- Stands at a corner of a welded, wheeled press bed and carries its top frame on its bottom frame.
- Vertical gap to fill: 341 mm, between two side tubes that are both 101.6 mm wide.
- End tubes, 50.8 mm wide, run across the bed at this corner, top and bottom. The bed's end face is flush with them.
- A side cover stops 52 mm short of the end face.
- An end cover is screwed to this part with two M5 screws on its vertical centreline, 130 mm above and below mid-height. The inside can't be reached.
- Load: 6 kN downward, from a heavy tool near the end with the press closed.
- 24 needed yearly.

Strength is easy here: 6 kN on about 1400 mm² of tube wall is some 4 MPa. Fit to the neighbours decides the section.

I use 101.6 x 50.8 x 5 mm steel box tube, sawn to 341 mm and welded top and bottom. The wide side matches the side tubes. The narrow side matches the end tubes, so the end face stays flush and the side cover just clears it.

The 5 mm wall is chosen for the screws. It takes a tapped M5 thread of one diameter, so the closed tube needs no nuts. The two holes are in the end face at ±130 mm, and are drilled and tapped after welding, because weld pull would otherwise shift them from the cover's holes. They come too late to vent the tube while it is welded shut, and its hot air would blow through the last of the weld. So a 6 mm vent hole is drilled before welding, at mid-height in the wide face that looks into the bed. Paint follows.

The part in CadQuery (millimetres):

```python
"""Bed corner upright, drawn lying down: its height runs along X, with mid-height at 0, and +Z is the face at the bed's end."""

import cadquery as cq

PLATE_10 = 9.53
PLATE_13 = 12.7
BED_TOP = 781
TOP_RAIL = dict(w=101.6, h=101.6, wall=5, r=8)
SILL = dict(w=101.6, h=76.2, wall=5, r=8)
RIB = dict(w=50.8, h=101.6, wall=3, r=6)
CORNER_UPRIGHT = dict(TOP_RAIL, h=RIB["w"])
CASTOR_HEIGHT = 240
BED_BOTTOM = CASTOR_HEIGHT + PLATE_13
RIB_Z = BED_TOP - PLATE_10 - RIB["h"] / 2
UPRIGHT_LENGTH = RIB_Z - RIB["h"] / 2 - BED_BOTTOM - SILL["h"]
SKIRT_END_RISE = 130


def stock(section, length):
    """A sawn length along X, about its middle."""
    w, h, wall, r = section["w"], section["h"], section["wall"], section["r"]
    bore = cq.Workplane("XY").box(length, w - 2 * wall, h - 2 * wall).edges("|X").fillet(r - wall)
    return cq.Workplane("XY").box(length, w, h).edges("|X").fillet(r).cut(bore)


section = CORNER_UPRIGHT
length = UPRIGHT_LENGTH
d = 5

tube = (
    stock(section, length)
    .copyWorkplane(cq.Workplane("XY", origin=(0, 0, section["h"] / 2)))
    .pushPoints([(-SKIRT_END_RISE, 0), (SKIRT_END_RISE, 0)])
    .circle(d / 2)
    .cutBlind(-section["wall"])
    .copyWorkplane(cq.Workplane("XY", origin=(0, 0, -section["h"] / 2)))
    .pushPoints([(0, 0)])
    .circle(6 / 2)
    .cutBlind(section["wall"])  # weld vent, drilled before welding
)

result = tube
```
